On one jaw of a log grapple, a single lever must take both the hydraulic cylinder's push and the link that keeps the two jaws in step.

Positions in the lever's plane are from the jaw's pivot, x outboard and y up:

- cylinder pin, 25 mm, at (62, 23)
- link pin, 25 mm, at (−59, −18)
- the jaw's cross tube, 60.3 mm, at (5, −74), which carries the lever

Along the pins, the cylinder's eye ends 6.5 mm from the grapple's centre plane and the link's eye begins at 15 mm. The lever goes between them.

Each pin has a second support, so the lever takes half of each load: 25.5 kN from the cylinder at its relief pressure, and 32 kN from the link at that pressure when only one jaw meets the log. It works outdoors in grit. Build 300 a year.

Only 8.5 mm is free between the two eyes, so the lever is a 6 mm plate with play on both sides. So thin a plate needs a strong steel, and I use 450 HB wear steel. It is laser cut, and the pin holes are reamed.

The outline is drawn taut round three circles, which keeps the plate deep where it bends, for the forces pass beside the tube and not through it. When only one jaw meets the log, both loads can bend it the same way at once. The middle of the level section just above the tube is 94 mm from the cylinder pin and 61 mm from the link pin, so the moment there is at most 25.5 kN × 94 mm + 32 kN × 61 mm = 4.35 kN·m. The plate is over 130 mm deep there, which gives 16 900 mm³ and at most 257 MPa. This steel bears that, even where the weld softens it. The cylinder pin's eye has a 30 mm radius. It leaves 17.5 mm beside the hole on each side, and 25.5 kN over 210 mm² is 121 MPa. The link pin's eye has a 26 mm radius, 162 mm² and 198 MPa. The pins press on the holes with at most 213 MPa.

Round the tube the radius is 39 mm, about 9 mm beyond the tube, which leaves a land for the weld on both faces. The hole is 60.7 mm, so the plate slides along a tube of true size to its place in the jig. Hot-finished tube may be 1% over, 60.9 mm, so a tube over 60.5 mm is skimmed first.

The model, in build123d:

```python
"""Double lug. The origin is on the jaw's pivot; z runs from the link's side, 14 mm from the grapple's centre plane, to the cylinder's side, at 8 mm."""

import math
from build123d import *

UP = (0, 0, 1)
WELD_PLAY = 0.4
LEVER_AT, LINK_AT, TUBE_AT = (62, 23), (-59, -18), (5, -74)
PIN_D = 25
TUBE_D = 60.3
LUG_T = 6
LEVER_R = 30
LINK_R = 26
COLLAR_R = 39


def belted(*circles):
    """Outline drawn taut round (centre, radius) circles, listed anticlockwise."""
    with BuildSketch() as sketch:
        with BuildLine():
            runs = []
            for (a, ra), (b, rb) in zip(circles, circles[1:] + circles):
                span = Vector(b) - Vector(a)
                out = span.normalized().rotate(Axis.Z, -math.degrees(math.acos((ra - rb) / span.length)))
                runs.append(Line(Vector(a) + out * ra, Vector(b) + out * rb))
            for one, other in zip(runs, runs[1:] + runs):
                TangentArc(one @ 1, other @ 0, tangent=one % 1)
        make_face()
    return sketch.sketch


TUBE_HOLE = (TUBE_AT, TUBE_D + WELD_PLAY)
outline = belted((LEVER_AT, LEVER_R), (LINK_AT, LINK_R), (TUBE_AT, COLLAR_R))
thickness = LUG_T
holes = [(LEVER_AT, PIN_D), (LINK_AT, PIN_D), TUBE_HOLE]

with BuildPart() as part:
    extrude(outline, thickness, dir=UP)
    for at, d in holes:
        with Locations(Vector(at)):
            Hole(d / 2)

result = part.part
```
